Two solar cells lie side by side with a 2 mm gap, and this conductor puts them in series by joining the front of one to the back of the other. From the board's top as datum, the first cell's contact pad, 1.5 mm wide and 1 mm long at the edge of the gap, is 0.6 mm up, while the second cell's back is 0.2 mm up, with free board below it. It carries 400 mA at most, must not touch the first cell's side, is soldered at both ends and then sealed in clear resin; 20,000 a year.

The conductor has to pass from above one cell to below the next within a 2 mm gap. The space under the second cell sets the thickness at 0.2 mm, and the pad sets the width at 1.5 mm. That gives 0.3 mm² of copper, so 400 mA is only 1.3 A/mm².

One end laps the pad by 1 mm. The other runs 8 mm under the second cell, where there is room for a longer soldered joint. Between them the strip steps down 0.6 mm at 60° in the middle of the gap, which keeps the sloping part more than 0.5 mm from the first cell's side; contact there would short that cell.

Soft copper bends easily to a 0.3 mm centre-line radius, and tinning makes it solder quickly. Flat wire already has the right section, so the piece only has to be stepped and cut to length, with no blanking waste.

The part in CadQuery (millimetres):

```python
"""Link ribbon. From the first cell's front to the second cell's back: it puts them in series.
The origin is the middle of the step, 0.4 above the board's top; CELL_Z, UNDER_CELL and ON_CELL count from the board's underside."""

from math import radians, tan
import cadquery as cq

BOARD_T = 0.8
CELL_T = 0.3
CELL_GAP = 2
FINGER_T = 0.1
RIBBON_W = 1.5
RIBBON_T = 0.2
RIBBON_ANGLE, RIBBON_BEND = 60, 0.3  # of its step, and the radius of its centre line
FRONT_LAP = 1
BACK_LAP = 8
CELL_Z = BOARD_T + RIBBON_T
UNDER_CELL = CELL_Z - RIBBON_T / 2
ON_CELL = CELL_Z + CELL_T + FINGER_T + RIBBON_T / 2
LINK_RIBBON = (CELL_GAP / 2 + FRONT_LAP, ON_CELL - UNDER_CELL, CELL_GAP / 2 + BACK_LAP)


def ribbon(upper, drop, lower):
    """Flat wire with a step at its origin: the upper leg runs to +y and the lower one to -y"""
    run = drop / 2 / tan(radians(RIBBON_ANGLE))
    path = cq.Wire.makePolygon(
        [(0, upper, drop / 2), (0, run, drop / 2), (0, -run, -drop / 2), (0, -lower, -drop / 2)]
    ).fillet(RIBBON_BEND)
    return (
        cq.Workplane("XZ", origin=(0, upper, drop / 2))
        .rect(RIBBON_W, RIBBON_T)
        .sweep(path)
    )


result = ribbon(*LINK_RIBBON)
```
